A drone's rudder, its bearing tube and its servo go into the hull from below as one unit. Your part carries them and closes the hull's opening.

Datum: the rudder's axis; x aft.
- Opening to cover: a slot 38 mm wide from x -21 to x 47.
- Five M4 screws at (-30.5, 0), (6, ±27.5) and (44, ±27.5), with 9 mm sealing washers. They draw the part against a soft gasket.
- Bearing tube: stainless, 17 mm outside, upright through the part at the datum. Below the part it is 20 mm, and this shoulder bears on the part's underside.
- Servo bracket: stainless, with a foot 56 x 3 mm from x -15 to x 41, y -13.5 to -10.5.
- The hull's flat is 74.5 mm wide and narrows to a round end at x -42. Another plate begins at x 56.

The servo gives 2 N m at most; the water's side force is about 5 N. Sea water. 300 per year.

The loads are small. Even if the blade jams, the servo's 2 N m between two screws 55 mm apart is only 36 N. What matters is that the plate stays flat and presses its gasket evenly.

I choose 3 mm 316, laser-cut, because tube and bracket are stainless and can be welded straight to it. The outline is a rectangle 70 mm wide that tapers forward to a point, like the hull's flat. It reaches 54 mm aft, 2 mm short of the next plate. All corners have an 8 mm radius, which brings the forward tip back to about x -38 and still leaves 5 mm of metal ahead of the front screw.

The tube's hole is 17.2 mm, close enough to centre it for welding. In 3 mm of plate this play alone would let the tube lean by about 3°, so its shoulder must be held flat against the underside while it is welded. The screw holes are 4.5 mm and allow for some distortion. There are no other openings, so besides the gasket only the five screws and the tube have to be sealed.

The part in OpenSCAD (millimetres):

```openscad
// Rudder flange. From the stock's axis

$fn = 96;

eps = 0.01;

tube_d = 17;
flange_t = 3;
flange = [[-42.5, 0], [0, -35], [54, -35], [54, 35], [0, 35]];  // from the stock
flange_holes = [[-30.5, 0], for (x = [6, 44], y = [-27.5, 27.5]) [x, y]];
flange_r = 8;
hole_d = 4.5;

module flange_outline() {
    offset(r = flange_r)
        offset(delta = -flange_r)
            polygon(flange);
}

module hole(r) {
    translate([0, 0, -eps])
        cylinder(r = r, h = flange_t + 2 * eps);
}

difference() {
    linear_extrude(height = flange_t)
        flange_outline();
    hole(tube_d / 2 + 0.1);
    for (p = flange_holes)
        translate(p)
            hole(hole_d / 2);
}
```
